Sheet panels close a tube frame, and their level edges need something to lie on and be screwed to.

Each opening is 1473 wide. Upright strips take up the first 25.4 at both ends. Datum is the middle of the opening's level edge, where the part is welded to the tube. Two M6 panel screws come in 14 from that edge, 240.8 to the left and right. On some panels a foam gasket 22 wide starts 2 from the edge and must lie fully on the part. Ribs on the panels begin 29 from the edge.

The panels come off for service, so the screws are undone again and again. Outdoors, painted. Welding will pull things about, yet the screws must still meet their holes. 600 a year.

Gasket and gap together need 24 mm of flat face, and the panel's rib starts at 29. Standard 25.4 flat bar fits between the two.

Its thickness of 6.35 gives an M6 screw six full turns, enough for repeated use without nuts or inserts. A folded sheet edge would need an insert at every screw.

The bar is S235, sawn to 1422.2, which just fills the length between the upright strips. The two threads lie 14 from the welded edge and 240.8 either side of the middle. They are tapped only after the frame has been welded, so that distortion doesn't shift them. That also means the blank is a plain sawn length.

There is nothing to tell its ends apart, so it can't be fitted the wrong way round. It is powder coated with the frame.

CAD program (build123d, mm):

```python
"""Cross lip."""

from build123d import *

WIDTH = 1600
HEIGHT = 2000
HALF = WIDTH / 2
SKID_H = 140
POST = 63.5
RAIL = 50.8
SILL_H = 76.2
INNER = HALF - POST
SILL_TOP = SKID_H + SILL_H
FRONT_RAIL_Z = 1095
LIP, LIP_T = 25.4, 6.35  # tapped flat bar that the panels lie on
LOWER_FRONT = (2 * INNER, FRONT_RAIL_Z - RAIL / 2 - SILL_TOP, 3, 2)
SCREW_INSET = 14


def spread(count, pitch):
    """Even places about 0."""
    return [(k - (count - 1) / 2) * pitch for k in range(count)]


def drill(points, d, plane=Plane.XY, depth=None):
    """Holes square to a plane of the piece being built: through all, or depth to each side of it."""
    if points:
        with Locations(*[plane.location * Pos(*point) for point in points]):
            Cylinder(d / 2, 2 * (depth or HEIGHT), mode=Mode.SUBTRACT)


def block(w, h, z0, z1, at=(0, 0), r=0, mode=Mode.ADD):
    """A pad or pocket of w x h from z0 to z1."""
    with BuildSketch(Plane.XY.offset(z0)) as outline:
        with Locations(at):
            RectangleRounded(w, h, r) if r else Rectangle(w, h)
    extrude(outline.sketch, z1 - z0, mode=mode)


def level_screws(opening):
    w, _, _, count = opening
    return spread(count, (w - 2 * SCREW_INSET) / (count + 1))


def lip(length, tapped):
    with BuildPart() as part:
        block(length, LIP, -LIP_T, 0, (0, LIP / 2))
        drill([(u, SCREW_INSET) for u in tapped], 6)
    return part.part


opening = LOWER_FRONT

result = lip(opening[0] - 2 * LIP, level_screws(opening))
```
